Your part is the sheet from which the iron core of an eight-pole, three-phase motor's stator is stacked. Radii are from the shaft axis.

The core is 104 mm long. It is shrunk into an aluminium housing with a 125 bore, with retaining compound in the joint. Two 4 mm pins, one behind the other, come in through the housing at 270° with their tips at radius 60.8. They back up the shrink fit against 43 Nm. Inside runs a rotor 86.8 across.

The winding has 24 coil sides, each of 48 wires of 0.85 mm, evenly spaced and fed in from the bore. Insulation 0.25 thick lines each side. A pole carries about 2.3 mWb over 38° of arc, at 200 Hz in normal work. Iron loss heats a motor without a fan. The stacked sheets must hold together before winding. About 1.78 million sheets a year.

At 200 Hz thin low-loss sheet pays, so I take M270-35A at 0.35 mm, stamped in a progressive die.

The 88 bore gives a gap of 0.6, and the 125.1 outside a shrink fit of 0.1. On this diameter aluminium outgrows steel by 0.0014 mm per K, so some 70 K of warming opens the fit; from there the retaining compound holds the core, with the pins behind it. Each of the 24 slots holds one coil side. The teeth are parallel and 5.8 wide: 38° covers 2.5 teeth, so each carries 0.91 mWb over 5.8 x 104 mm, or 1.5 T. Behind the slots 6.75 mm remains for half a pole's flux, 1.15 mWb, or 1.6 T.

A slot has about 68 mm² and takes 27 mm² of copper. Its mouth of 2.4 passes the wires a few at a time. The round bottom lets the lining lie flat against the iron.

Four grooves in the back take weld seams. They and the 4.1 mm pin notch lie behind teeth, where the back iron is deepest.

CAD program (build123d, mm):

```python
"""Stator lamination."""

from math import cos, radians, sin, tan
from build123d import *

stator_d = 125.1
stator_bore = 88
stator_sheet_t = 0.35
slots, tooth_w, slot_mouth, tip_h, slot_from, slot_to = 24, 5.8, 2.4, 0.8, 45.5, 55.8
slot_pitch = 360 / slots
seams, seam_r = 4, 1.2  # weld grooves in the stator's back
pin_d = 4
pin_tip = 60.8
notch_play = 0.1


def slope(degrees):
    return tan(radians(degrees))


def polar(r, degrees):
    return (r * cos(radians(degrees)), r * sin(radians(degrees)))


def slot_half(r, inset=0.0):
    """Half the slot's width at r from the axis, less a lining."""
    return r * slope(slot_pitch / 2) - (tooth_w / 2 + inset) / cos(radians(slot_pitch / 2))


slot_centre = (slot_to + tooth_w / 2) / (1 + sin(radians(slot_pitch / 2)))  # of its round bottom
slot_r = slot_to - slot_centre
mouth_points = [(stator_bore / 2 - 1, slot_mouth / 2), (stator_bore / 2 + tip_h, slot_mouth / 2), (slot_from, slot_half(slot_from))]


def slot_face(start, inset=0.0):
    """A round-bottomed slot between parallel teeth, moved in by inset; start lists the points of one side at its open end."""
    x, y = polar(slot_r - inset, 90 + slot_pitch / 2)
    side = [*start, (slot_centre + x, y)]
    other = [(x, -y) for x, y in side]
    with BuildSketch() as face:
        with BuildLine():
            Polyline(*reversed(side), *other)
            ThreePointArc(other[-1], (slot_to - inset, 0), side[-1])
        make_face()
    return face.sketch


with BuildPart() as lamination:
    with BuildSketch():
        Circle(stator_d / 2)
        Circle(stator_bore / 2, mode=Mode.SUBTRACT)
        slot = slot_face(mouth_points)
        with PolarLocations(0, slots, slot_pitch / 2):
            add(slot, mode=Mode.SUBTRACT)
        with PolarLocations(stator_d / 2, seams, 45):
            Circle(seam_r, mode=Mode.SUBTRACT)
        with Locations((0, 2 * notch_play - pin_tip)):
            RectangleRounded(pin_d + notch_play, pin_d, 0.3, align=(Align.CENTER, Align.MAX), mode=Mode.SUBTRACT)
    extrude(amount=stator_sheet_t)

result = lamination.part
```
